Nineteen 50 mm rollers at 84 mm pitch form the infeed of a crate lift, 1,572 mm long. Its front side needs a rail that holds the rollers' ends, keeps crates from sliding off, and carries its share of the load to a single welded steel leg. The axles end flush with M8 threads. The leg, 72 mm wide, stands outside the rail under the fifth roller from the middle and reaches to 23 mm above the axes, so the longer end overhangs by 1,206 mm. Crates weigh up to 85 kg per metre and may lie against this side, which then bends the rail by about 565 N m at the leg. Fifty a year, in a dry hall.

The overhang governs, so the rail needs height. I fold it from 3 mm S235 as an angle, 112 mm high with a 30 mm foot turned inward under the rollers. It is laser-cut, welded to its leg and powder coated with it.

This section has about 8,300 mm³, so 565 N m gives 68 MPa at the leg. The nineteen 9 mm axle holes lie 66 mm below the top edge, within 2 mm of the neutral axis, so they hardly weaken it.

That position also leaves 41 mm of rail above the roller tops, which keeps the crates on. An M8 screw through each hole draws the axle's end against the rail, and the axles tie this side to the other. The outside stays flat, so the leg can be welded straight onto it.

The part in FreeCAD (millimetres):

```python
"""Front infeed rail."""

import math

import FreeCAD as App
import Part
from FreeCAD import Vector

CLEAR = {2.5: 2.9, 3: 3.4, 4: 4.5, 5: 5.5, 6: 6.6, 8: 9, 10: 11, 12: 13.5}  # clearance holes, ISO 273 medium
BEND_R = {1.5: 2, 2: 2, 2.5: 2.5, 3: 3, 4: 4, 6: 8}  # inside radius by sheet thickness
RAIL_H = 112
RAIL_FLANGE = 30
RAIL_T = 3
PITCH = 84
AXLE_DROP = 66
INFEED_L = 1572
INFEED_ROLLERS = 19
Y = Vector(0, 1, 0)


def row(count, pitch=PITCH):
    return [(k - (count - 1) / 2) * pitch for k in range(count)]


def holes(points, way, d, depth):
    """Plain holes from their mouths along way."""
    return [Part.makeCylinder(d / 2, depth, Vector(*p), way) for p in points]


def rail_blank(length, t, side):
    """An angle, about the middle of its upper inner edge; side is -1 in front and 1 at the rear."""
    def at(y, z):
        return Vector(-length / 2, -side * y, z)

    inner = BEND_R[t]
    outer = inner + t
    bend_y, bend_z = inner, -RAIL_H + outer  # centre of the bend
    c = math.sqrt(0.5)
    edges = [
        Part.LineSegment(at(-t, 0), at(-t, bend_z)),
        Part.Arc(at(-t, bend_z), at(bend_y - outer * c, bend_z - outer * c), at(bend_y, -RAIL_H)),
        Part.LineSegment(at(bend_y, -RAIL_H), at(RAIL_FLANGE, -RAIL_H)),
        Part.LineSegment(at(RAIL_FLANGE, -RAIL_H), at(RAIL_FLANGE, -RAIL_H + t)),
        Part.LineSegment(at(RAIL_FLANGE, -RAIL_H + t), at(bend_y, -RAIL_H + t)),
        Part.Arc(at(bend_y, -RAIL_H + t), at(bend_y - inner * c, bend_z - inner * c), at(0, bend_z)),
        Part.LineSegment(at(0, bend_z), at(0, 0)),
        Part.LineSegment(at(0, 0), at(-t, 0)),
    ]
    section = Part.Face(Part.Wire([e.toShape() for e in edges]))
    return section.extrude(Vector(length, 0, 0))


def rail_holes(xs, drop, d):
    return holes([(x, -RAIL_T, -drop) for x in xs], Y, d, 2 * RAIL_T)


length = INFEED_L
rollers = INFEED_ROLLERS
side = -1

part = rail_blank(length, RAIL_T, side)
part = part.cut(rail_holes(row(rollers), AXLE_DROP, CLEAR[8]))

result = part
Part.show(result)
```
